Three of these cross-members, 36 a year, carry the cargo deck of an amphibious vehicle above its belly plate. Measured from the centreline on the belly's upper face, the hull's sides stand 818 mm out and the deck's underside lies 288 mm up, with a 700 mm wide opening in the middle. A battery 600 mm wide is lowered through that opening until its underside is 40 mm up. Cables and hoses run fore and aft on both sides of it, 395 to 760 mm out and 65 to 240 mm up. Bilge water must drain along the centreline. The cargo is 1,000 kg, at up to 3 g, and bears mostly on the edges of the opening.

The member has to hold up the deck, yet let a battery down its middle and lines through its sides. One flat 10 mm plate of 5052-H32 does this, laser-cut with every opening in the same pass and welded to belly, sides and deck. Its well is 700 mm wide, as the deck's opening, and goes down to the battery's 40 mm level. A 400 × 220 mm window on each side passes all the lines, with 25 mm corner radii. Between window and well stands a leg 40 mm wide, right under the edge that carries the cargo. At 3 g each of three frames takes 9.8 kN, so a leg sees 4.9 kN on 400 mm², about 12 MPa. A 40 mm hole centred on the lower edge leaves a half-round drain.

The part in CadQuery (millimetres):

```python
"""Cargo frame. x = 0 is the centreline, y points up, and the belly's upper face is at y = 472."""

import cadquery as cq

HULL_T = 12
HULL_HALF = 830
BELLY_Z = 460
RIB_T = 10
CARGO_Z = 770
BATTERY_Z = 512
BATTERY_HATCH = (700, 1300)
SIDES = (1, -1)


def mirrored(points):
    return [(side * x, y) for side in SIDES for x, y in points]


INSIDE_HALF = HULL_HALF - HULL_T
INSIDE_LOW = BELLY_Z + HULL_T

top, well = CARGO_Z - RIB_T, BATTERY_HATCH[0] / 2

cable_ways = (
    cq.Workplane("XY")
    .pushPoints(mirrored([(590, 620)]))
    .rect(400, 220)
    .extrude(RIB_T)
    .edges("|Z")
    .fillet(25)
)
limber_hole = cq.Workplane("XY").center(0, INSIDE_LOW).circle(40 / 2).extrude(RIB_T)

rib = (
    cq.Workplane("XY")
    .polyline([
        (-INSIDE_HALF, INSIDE_LOW), (INSIDE_HALF, INSIDE_LOW), (INSIDE_HALF, top), (well, top),
        (well, BATTERY_Z), (-well, BATTERY_Z), (-well, top), (-INSIDE_HALF, top),
    ])
    .close()
    .extrude(RIB_T)
    .cut(cable_ways)
    .cut(limber_hole)
)

result = rib
```
